A tension spring in a stair-climbing robot has to turn the suspension's main shaft. This lever connects the two. Ten a year, one per robot.

Shaft: 10 mm, with a 3 mm wide DIN 6885 key, 10 mm long. Spacers 14 mm across hold the lever from both sides in a space 10 mm wide.

Spring: it hooks on a bought post with an M5 thread 10 mm long and a hexagon 10 mm across flats that seats on the lever's face. The post's axis is parallel to the shaft and 40 mm from it. Seen from the face opposite the post, the keyway lies 146° clockwise from the line between shaft and post.

The spring's fixed end has a choice of three holes. The spring pulls with up to 79 N from the middle one and 91 N from the outermost, 13 mm off the lever's face, and its largest moment on the shaft is 3.25 N m. The lever swings 29° each way, in dry, dusty air.

The loads are small, so the key and the post's thread set the sizes.

The lever is 10 mm thick. That fills the space between the spacers and gives the post its full 10 mm of M5 thread, which the pull 13 mm off the face tries to tilt. On the key, 3.25 N m at 5 mm radius is 650 N, or about 77 MPa on the key's flank. 6061-T6 takes that.

The arm is 12 mm wide, enough to seat the 10 mm hexagon. Beside the hub it bends with about 2.4 N m, roughly 10 MPa. The hub is 20 mm across, leaving 5 mm round the bore and 3.6 mm behind the keyway.

It is milled from plate with 6 mm fillets at the hub, and the keyway is broached at its angle to the arm.

The model, in FreeCAD:

```python
"""Spring lever."""

import math

import FreeCAD as App
import Part
from FreeCAD import Vector

Z = Vector(0, 0, 1)
KEY = {6: (2, 1.2, 1), 10: (3, 1.8, 1.4), 12: (4, 2.5, 1.8)}  # DIN 6885 by shaft: square, depth in the shaft, depth in the hub
LEAD_IN = 0.4
JOURNAL_D = 10
HUB_R = 10
LINK_FILLET = 6
CRANK_T = 10
CRANK_W = 12
LEVER = 40
ANCHOR_DIP = 12
DEAD_CENTRE = 22  # with the suspension level, the lever lies so many degrees below the line from the shaft to the spring's fixed end
LEVER_DIP = ANCHOR_DIP + DEAD_CENTRE


def bore(part, point, way, d, depth, mouth=0):
    """A hole from point along way, with a chamfer at both mouths."""
    part = part.cut(Part.makeCylinder(d / 2, depth, point, way))
    if mouth:
        part = part.cut(Part.makeCone(d / 2 + mouth, d / 2, mouth, point, way))
        part = part.cut(Part.makeCone(d / 2 + mouth, d / 2, mouth, point + way * depth, -way))
    return part


def keyway(part, d, angle, z0, z1):
    """Through a hub's bore along z, on the side at that angle from +x."""
    width, _, depth = KEY[d]
    slot = Part.makeBox(d / 2 + depth, width, z1 - z0, Vector(0, -width / 2, z0))
    slot.rotate(Vector(0, 0, 0), Z, angle)
    return part.cut(slot)


def lever(outline, thickness, bores, through=(), key_angle=None):
    """A milled lever, flat in x and y. bores and through: (x, d) along z; key_angle: of the first bore's keyway."""
    part = outline.translated(Vector(0, 0, -thickness / 2)).extrude(Z * thickness)
    for x, d in bores:
        part = bore(part, Vector(x, 0, thickness / 2), -Z, d, thickness, LEAD_IN)
    for x, d in through:
        part = bore(part, Vector(x, 0, thickness / 2), -Z, d, thickness)
    if key_angle is not None:
        part = keyway(part, bores[0][1], key_angle, -thickness / 2, thickness / 2)
    return part.removeSplitter()


LEVER_HOLES = dict(bores=[(0, JOURNAL_D)], through=[(LEVER, 5)], key_angle=LEVER_DIP - 180)


def crank_outline(throw):
    half = CRANK_W / 2
    reach = HUB_R + LINK_FILLET
    y = half + LINK_FILLET
    centre = Vector(math.sqrt(reach**2 - y**2), y, 0)  # of the upper fillet
    on_hub = centre * (HUB_R / reach)
    on_link = Vector(centre.x, half, 0)
    middle = centre + (on_hub + on_link - centre * 2).normalize() * LINK_FILLET

    def below(p):
        return Vector(p.x, -p.y, 0)

    tip = Vector(throw, half, 0)
    edges = [
        Part.Arc(on_hub, middle, on_link),
        Part.LineSegment(on_link, tip),
        Part.Arc(tip, Vector(throw + half, 0, 0), below(tip)),
        Part.LineSegment(below(tip), below(on_link)),
        Part.Arc(below(on_link), below(middle), below(on_hub)),
        Part.Arc(below(on_hub), Vector(-HUB_R, 0, 0), on_hub),
    ]
    return Part.Face(Part.Wire([e.toShape() for e in edges]))


result = lever(crank_outline(LEVER), CRANK_T, **LEVER_HOLES)
Part.show(result)
```
